This conductor carries 400 A from a busbar to a fuse contact that sits right in front of the same bar. Measure y from the middle busbar of the board and z forward from the bar faces; everything is centred on x = 0.

- Busbar: y 45 to 75, face at z 0. A steel plate, up to y 81, presses the conductor on it with 5 kN. The clamp's cheeks stand 25.6 apart.
- Clamp screw: M10 at y 71, ending at z 34.9 when tight. It must not back out, yet a 5 mm key has to reach it from the front.
- Contact: 25 long, foot on z 40, M8 bolt at y 53.9.
- Housing floor: back face at z 40, ribs 25.4 apart near the upper end, M4 fixing screw from the front at y 83.

Indoor switchboard, 40 °C. We need 20,000 a year.

Bar and contact lie one in front of the other, so the strap is a U: the foot runs down the bar's face, turns forward below y 41.4 and comes back up behind the floor to y 92. That leaves 30.5 between the legs for the clamp.

ETP copper, 25 x 4.76, gives 119 mm² and 400 / 119 = 3.4 A/mm². It just passes between the clamp's cheeks. A progressive die suits the quantity, and an inside radius of 5, about one thickness, bends without cracking. Silver plate keeps both joints good.

The front leg has three holes: 8.5 for the contact's bolt, 7.5 for the key and an M4 thread. The key hole is smaller than the M10 screw, so the leg itself stops the screw from backing out. It lies above the contact, outside the current's path, so it costs no useful section.

CAD program (build123d, mm):

```python
"""Feed strap L1. From a busbar to the upper jaw of its pole"""

from build123d import *

ADD = Mode.ADD
CUT = Mode.SUBTRACT
DRAFT = 0.6
PITCH = 67
POLES = (-PITCH, 0, PITCH)
BAR_PITCH = 60
BAR_W = 30
L3_OFFSET = 19.5  # sets the foot of the L3 strap aside; no effect on L1
HOOKS = [(x, n * BAR_PITCH + BAR_W / 2) for x, n in ((-PITCH, 1), (0, 0), (PITCH - L3_OFFSET, -1))]
CLIP_SPAN = 82.8
FLOOR = 40
CU_T = 4.76
CU_R = 5
STRAP_W = 25
STRAP_END, STRAP_SCREW, STRAP_TAP = 92, 83, 4
JAW_L = 25
JAW_Y = (CLIP_SPAN + JAW_L) / 2
CLAW_SCREW = -4
PLATE_TOP = 6
KEY_HOLE = 7.5


def posts(places, d, zs, mode=ADD, draft=DRAFT):
    """Drafted round bosses or holes along z."""
    feet = [Face(Wire.make_circle(d / 2, Plane((x, y, zs[0]), z_dir=(0, 0, zs[1] - zs[0])))) for x, y in places]
    return extrude(feet, abs(zs[1] - zs[0]), taper=draft, mode=mode)


def outline(*corners):
    """A face through corners; four numbers are an arc, through the first two to the last two."""
    edges, here = [], corners[0]
    for to in (*corners[1:], corners[0]):
        edges.append(Edge.make_line(here, to) if len(to) == 2 else Edge.make_three_point_arc(here, to[:2], to[2:]))
        here = to[-2:]
    face = Face(Wire(edges))
    return face if face.normal_at().Z > 0 else -face


def raised(shape, zs, mode=ADD, draft=0):
    """A plan outline extruded from one z to another."""
    return extrude(Pos(Z=zs[0]) * shape, zs[1] - zs[0], taper=draft, mode=mode)


def strip(run, t, r):
    """The edge view of bent strip: run lists (straight, bend after it), from the origin along x, with the metal on its left."""
    here, right, left = Location(), [(0, 0)], []
    at = lambda place, y: tuple((place * Pos(0, y)).position)[:2]
    for length, angle in run:
        left.append(at(here, t))
        here = here * Pos(length, 0)
        right.append(at(here, 0))
        if angle:
            centre = r + t if angle > 0 else -r
            middle, end = (here * Pos(0, centre) * Rot(Z=a) * Pos(0, -centre) for a in (angle / 2, angle))
            right.append(at(middle, 0) + at(end, 0))
            left.append(at(middle, t) + at(here, t))
            here = end
    return outline(*right, at(here, t), *reversed(left))


def strap_run(pole):
    """Where a feed strap's foot begins, the way it runs from there, and its straights and bends."""
    top, knee, riser = HOOKS[pole][1], 2 * CU_R + CU_T, FLOOR - 2 * (CU_R + CU_T)
    if pole == 0:
        return top + PLATE_TOP, -1, [(top + PLATE_TOP - CLIP_SPAN / 2, 90), (riser, 90), (STRAP_END - CLIP_SPAN / 2, 0)]
    return top - BAR_W, 1, [(BAR_W + 8, 90), (riser, -90), (STRAP_END - top - 8 - knee, 0)]


def strap_head(pole, start):
    """The plan of a feed strap behind the floor."""
    foot, h, crank = HOOKS[pole][0] - POLES[pole], STRAP_W / 2, CLIP_SPAN / 2 - 2
    right = [(foot + h, crank + foot - 10), (h, crank - 10)] if foot else []
    left = [(-h, crank), (foot - h, crank + foot)] if foot else []
    return [(foot - h, start), (foot + h, start), *right, (h, STRAP_END), (-h, STRAP_END), *left]


def strap_holes(pole):
    return [(JAW_Y, 8.5)] + [(HOOKS[0][1] + CLAW_SCREW, KEY_HOLE)] * (pole == 0)


pole = 0

start, way, run = strap_run(pole)
with BuildPart() as strap:
    plane = Plane((HOOKS[pole][0] - POLES[pole], start, 0), (0, way, 0), (way, 0, 0))
    extrude(plane * strip([*run[:2], (1, 0)], CU_T, CU_R), STRAP_W / 2, both=True)
    raised(outline(*strap_head(pole, STRAP_END - run[2][0])), (FLOOR - CU_T, FLOOR))
    for y, d in [*strap_holes(pole), (STRAP_SCREW, STRAP_TAP)]:
        posts([(0, y)], d, (FLOOR - CU_T, FLOOR), CUT, 0)

result = strap.part
```
